- Keeps a track chain in line as it runs under a fixed magnet, and closes the magnet's notch from below.
- Datum: x from the vehicle's middle, y above the steel plate, z from the chain's middle; mm.
- Chain: pins at y 6, bushes 3.3 in diameter, inner plates 3.1 apart, plates up to y 9. Its flat run goes from x −90 to 61.5, at 0.1 m/s.
- Above: the frame and magnet at y 12. The frame has M3 threads at x −62 and 56.5.
- On both sides: pole faces 10.2 apart.
- Load: the sideways push of the chain in a turn, at most about 230 N if the guide took all the tread's grip. The magnet's pull goes elsewhere.
- Sand and salt water get in. The part wears, and must come off from below.
- 40 a year.

The chain rubs here in salt water without grease, so I use acetal, which slides well on stainless steel and doesn't disturb the magnet. At this number it is milled from bar.

The base is 149.5 mm long and 2.5 mm thick, and fills the space between the poles at 10.1 mm wide. Its underside lies at y 9.5, half a millimetre above the chain's plates.

A fin 2.7 mm wide hangs between the inner plates, with 0.2 mm of play on each side. It ends at y 7.8, which leaves 0.15 mm to the bushes, so it steers and carries no pull. Each end tapers to 0.8 mm over 4 mm, to find a chain that arrives off centre.

The fin is interrupted at x −62 and stops before x 56.5. That leaves room for two countersunk M3 screws, flush with the base and reached from below.

The part in build123d (millimetres):

```python
"""Chain rail. Closes the magnet's notch from below. Its fin steers the chain by the inner plates, and carries no pull. It lies with z up."""

from build123d import *

CLEAR = {2: 2.4, 2.5: 2.9, 3: 3.4, 4: 4.5, 6: 6.4}
SINK = {2: 4.5, 3: 6.3, 4: 9.4}  # countersinks for countersunk screws, ISO 15065
MAGNET_W = 10
MAGNET_Z = 12
POTTING = 0.1
RAIL_X, RAIL_Z, RAIL_SCREWS = (-88, 61.5), 9.5, (-62, 56.5)
FIN_T, FIN_Z, FIN_RUNS, FIN_POINT = 2.7, 7.8, ((-87, -67), (-57, 51.5)), (4, 0.8)


def turned(outside, inside=None):
    """A round piece about z from (diameter, z) corners of its outside and of its bore, both with z rising."""
    inside = inside or [(0, outside[0][1]), (0, outside[-1][1])]
    with BuildPart() as piece:
        with BuildSketch(Plane.XZ):
            Polygon(*[(d / 2, z) for d, z in [*outside, *inside[::-1]]], align=None)
        revolve(axis=Axis.Z)
    return piece.part


def bored(*steps, lead=0.0, point=False):
    """A hole down from z = 0 in (diameter, depth) steps, with a chamfered mouth and a drill's point if asked."""
    first = steps[0][0]
    corners = [(first + 2 * lead, 0), (first, -lead)] if lead else [(first, 0)]
    for k, (d, depth) in enumerate(steps):
        corners += [(d, -steps[k - 1][1])] * (k > 0) + [(d, -depth)]
    d, z = corners[-1]
    return turned(corners[::-1], [(0, z - 0.3 * d * point), (0, 0)])


def sunk(d, depth, below=0.0):
    return bored((CLEAR[d], depth), lead=(SINK[d] - CLEAR[d]) / 2 + below)


def cut(plane, spots, cutter):
    """Takes the cutter out of the piece being built, at each spot of a face."""
    with Locations(*[plane.location * Pos(*spot) for spot in spots]):
        add(cutter, mode=Mode.SUBTRACT)


def facing(way, at=0.0):
    """The face at a coordinate that looks along "+x", "-x", ...; its own x is the first of the other two axes."""
    normal = Vector(*[(way[1] == c) * (1 if way[0] == "+" else -1) for c in "xyz"])
    return Plane(Vector(*[at * (way[1] == c) for c in "xyz"]), (0, 1, 0) if way[1] == "x" else (1, 0, 0), normal)


def holes(way, at, spots, cutter):
    """Holes in that face, with spots given in the piece's own other two coordinates."""
    flip = -1 if way in ("-x", "+y", "-z") else 1
    cut(facing(way, at), [(a, flip * b) for a, b in spots], cutter)


(back, front), (point, tip) = RAIL_X, FIN_POINT
with BuildPart() as rail:
    with BuildSketch(Plane.XY.offset(RAIL_Z)):
        with Locations(((back + front) / 2, 0)):
            Rectangle(front - back, MAGNET_W + POTTING)
    extrude(amount=MAGNET_Z - RAIL_Z)
    with BuildSketch(Plane.XY.offset(FIN_Z)):
        for start, end in FIN_RUNS:
            flank = [(start, tip / 2), (start + point, FIN_T / 2), (end - point, FIN_T / 2), (end, tip / 2)]
            Polygon(*[(x, -y) for x, y in flank], *flank[::-1], align=None)
    extrude(amount=RAIL_Z - FIN_Z)
    holes("-z", RAIL_Z, [(x, 0) for x in RAIL_SCREWS], sunk(3, MAGNET_Z - RAIL_Z))

result = rail.part
```
